Behind the wing's crest, a drone's pod needs a removable rear cover; 100 a year. Distances are aft of the wing's leading edge and sideways from the centre line. The pod is 120 mm wide and ends at 300 mm; the front cover ends at 129.8 mm. The wings' roots butt against both sides of the pod and stand 0.5 mm above the walls' top edges. The walls' top edges follow a 674.5 mm radius, from 35.9 mm above the top of the pod's floor at the front to 1.5 mm at the rear. Four M3 inserts stand square to that curve, 52.5 mm to each side, at 142 and 255 mm.

Servo leads come through 49 mm to the right and 30 mm to the left, at 203 mm, in grommets for 12 mm holes. An aerial's jack with a 6.35 mm thread comes through 37 mm to the left, at 252 mm, and the aerial's 8 mm coupling nut screws onto it from above. A satellite receiver lies beneath and must see the sky. The air lifts the cover with about 10 N.

The receiver rules out metal and carbon, which would screen it. The load is tiny, 2.5 N a screw, so 1.5 mm ABS sheet is enough.

The cover curves one way only. It is cut flat by a router, holes and all, and not by laser, under which ABS melts and gives off hydrogen cyanide. Then it is formed hot to the walls' radius, 674.5 mm on its underside. Over its length of about 170 mm the curve rises 5.6 mm, which stiffens the thin sheet across its width. It starts at 130.2 mm, leaving a 0.4 mm seam to the front cover.

The cover is 119 mm wide, which leaves 0.5 mm on each side to the wings' roots. At the pod's full 120 mm it would have no gap. ABS grows about 0.3 mm over that width when it warms by 30 K, so the cover would jam or hold a wing off the pod.

The four screw holes are 3.4 mm and square to the surface, so the heads sit flat. Two 12 mm holes take the grommets. The aerial's hole is 10 mm, wider than its coupling nut, which therefore can't clamp the cover. The aerial is held by its jack alone: it is unscrewed, and the cover lifts off past the jack below.

The part in build123d (millimetres):

```python
"""Deck."""

import math
from build123d import *

def sin(angle):
    return math.sin(math.radians(angle))


def cos(angle):
    return math.cos(math.radians(angle))


RIGHT, LEFT = SIDES = (-1, 1)
PLY = 3
PLAY = 0.2  # from the seam's middle to the cover's edge
CLEAR = {2: 2.2, 3: 3.4, 4: 4.5, 6: 6.4}
CHORD = 300
NOSE_R = 11  # the skin takes no tighter bend
CAMBER = ((12, 48), (33, 17), (220, 0))  # arcs from the leading edge to the crest: radius, slope at the end
BACK_R = 675  # from the crest to the trailing edge
CREST_R = CAMBER[-1][0]
CAMBER_POINTS, CAMBER_SLOPES = [(0, NOSE_R)], (90, *(slope for _, slope in CAMBER))
for (radius, slope), before in zip(CAMBER, CAMBER_SLOPES):
    CAMBER_POINTS.append((CAMBER_POINTS[-1][0] + radius * (sin(before) - sin(slope)), CAMBER_POINTS[-1][1] + radius * (cos(slope) - cos(before))))
CREST_Y, CREST_Z = CAMBER_POINTS[-1]
POD_HALF = 60
ROOT_GAP = 0.5  # from each side of the cover to the wing's root, for warmth and cutting scatter
LEAD_AT = (203, 13)
INNER = POD_HALF - PLY
COVER_T, COVER_PROUD = 1.5, 1
COVER_DROP = COVER_T - COVER_PROUD  # of the covers' underside below the wing's skin
POD_TOP = CREST_Z - COVER_DROP
SEAM_Y = 130
COVER_LUG = (9, 10, 9)
DECK_SCREW_Y = (142, 255)
DECK_LEAD_X = (-49, 30)
DECK_LEAD_Y = LEAD_AT[0]
DECK_LEAD_D = 12
SMA_AT = (37, 252)
SMA_HOLE = 10


def camber(y, drop=0):
    """Height of the wing's upper surface, or of a parallel to it that lies lower by drop."""
    radius = BACK_R if y > CREST_Y else CREST_R
    return CREST_Z - radius + math.sqrt((radius - drop) ** 2 - (y - CREST_Y) ** 2)


def back_slope(y, drop=0):
    return math.degrees(math.asin(max(y - CREST_Y, 0) / (BACK_R - drop)))


def on_back(x, y, drop=0):
    """A place on the wing's back or a parallel to it, z square to the surface."""
    return Pos(x, y, camber(y, drop)) * Rot(-back_slope(y, drop), 0, 0)


def under_cover(x, y):
    return on_back(x, y, COVER_DROP) if y > CREST_Y else Pos(x, y, POD_TOP)


def facing(side):
    """Turns a piece that is drawn for the left side to either side."""
    return Rot(0, 0, 90 - 90 * side)


DECK_LUGS = [under_cover(side * (INNER - COVER_LUG[0] / 2), y) * facing(side) for y in DECK_SCREW_Y for side in SIDES]


def back_strip(front, rear):
    """The section of a cover that follows the wing's back."""
    corners = [(on_back(0, y, COVER_DROP) * Pos(0, 0, lift)).position for y, lift in ((front, 0), (rear, 0), (rear, COVER_T), (front, COVER_T))]
    a, b, c, d = [(corner.Y, corner.Z) for corner in corners]
    with BuildSketch() as sketch:
        with BuildLine():
            RadiusArc(a, b, BACK_R - COVER_DROP)
            Line(b, c)
            RadiusArc(d, c, BACK_R + COVER_PROUD)
            Line(d, a)
        make_face()
    return sketch.sketch


DECK_HOLES = [(place, CLEAR[3]) for place in DECK_LUGS] + [(under_cover(x, DECK_LEAD_Y), DECK_LEAD_D) for x in DECK_LEAD_X] + [(under_cover(*SMA_AT), SMA_HOLE)]

with BuildPart() as deck:
    extrude(Plane.YZ * back_strip(SEAM_Y + PLAY, CHORD), POD_HALF - ROOT_GAP, both=True)
    for place, d in DECK_HOLES:
        with Locations(place):
            Cylinder(d / 2, 4 * COVER_T, mode=Mode.SUBTRACT)

result = deck.part
```
